On each side of a quadcopter, a strut ties the front arm to the rear arm. Measured from the aircraft's centre, x to the side and y to the tail, its M3 screws stand at (113.5, ±104.3) and (119.9, ±110.7). It lies flat against the arms' undersides, 10 mm above the ground, and the screws' 4 mm nuts go below it. The motors' reaction torque, 0.42 N m each at its peak, pushes the two arms towards each other and puts about 9 N of compression into the strut. Its ends hang in the downwash of the 229 mm propellers, which turn about (153.4, ±153.4), and every gram counts. The yearly need is 4,000.

A strut this slender fails by buckling, so I size it for that. Phenolic laminate is light and stiff enough, and routing from sheet needs no tool of its own. The middle is 9 mm wide and 2 mm thick. Taken as pinned over the 209 mm between its inner screws, with a modulus of 7 GPa, it buckles at about 9.5 N, just above its load; the screws hold its ends flat, which gives it up to four times that. At 1.5 mm the pinned figure would be only 4 N.

The inner edge is straight, and the outer edge flares towards each end to take in the two screws, which stop the joint from pivoting. The end is rounded about the outer hole, with at least 2.5 mm of material round it. A small triangular window lightens each flare. The narrow middle lies between the propellers' discs; only the flared ends stand in the downwash, and they cover about 2% of each disc.

The foam landing pad under each arm, 28 mm long, sets the place of the inner edge. One corner of the pad reaches x = 107.2 at the strut's height, so an edge at x = 106.5 would run 0.7 mm into it. I put the edge at x = 108, which leaves a gap of 0.8 mm, and still 3.9 mm of material between the edge and the inner screw's hole.

The part in FreeCAD (millimetres):

```python
"""Brace, on the +x side. x and y run from the aircraft's centre; z = 0 is the brace's underside, 8 mm above the ground."""

import math
import FreeCAD as App
import Part
from FreeCAD import Vector

M3_CLEAR = 3.2
BRACE_T = 2
BRACE_SCREWS = [(154, 6.5), (163, 6.5)]
ROTORS = [("front right", 225, 1, -40), ("front left", 315, -1, 165), ("rear left", 45, 1, 111), ("rear right", 135, -1, 155)]


def outline(corners):
    """A face through corners (x, y, radius)."""
    points = [Vector(x, y, 0) for x, y, r in corners]
    arcs = []
    for i, (x, y, r) in enumerate(corners):
        p = points[i]
        back = (points[i - 1] - p).normalize()
        ahead = (points[(i + 1) % len(points)] - p).normalize()
        half = back.getAngle(ahead) / 2
        reach = r / math.tan(half)
        middle = p + (back + ahead).normalize() * (r / math.sin(half) - r)
        arcs.append((p + back * reach, middle, p + ahead * reach))
    edges = []
    for i, (start, middle, end) in enumerate(arcs):
        edges.append(Part.LineSegment(arcs[i - 1][2], start).toShape())
        edges.append(Part.Arc(start, middle, end).toShape())
    return Part.Face(Part.Wire(edges))


def on_arm(rotor, along, across=0.0):
    """x and y of a place on that rotor's arm."""
    turn, side = math.radians(rotor[1]), -rotor[2]
    return along * math.cos(turn) - side * across * math.sin(turn), along * math.sin(turn) + side * across * math.cos(turn)


screws = [on_arm(ROTORS[2], *place) for place in BRACE_SCREWS]
# The inner edge, at x = 108, clears the landing pads, which reach x = 107.2
end = [(108, 105, 3), (120.5, 117, 4), (125.5, 110, 4), (117, 42, 100)]
brace = outline(end + [(x, -y, r) for x, y, r in reversed(end)]).extrude(Vector(0, 0, BRACE_T))
for way in (-1, 1):
    window = outline([(115.6, way * 66, 0.8), (120.4, way * 98, 0.8), (115.6, way * 98, 0.8)])
    brace = brace.cut(window.extrude(Vector(0, 0, BRACE_T)))
    for x, y in screws:
        brace = brace.cut(Part.makeCylinder(M3_CLEAR / 2, BRACE_T, Vector(x, way * y, 0)))

result = brace
Part.show(result)
```
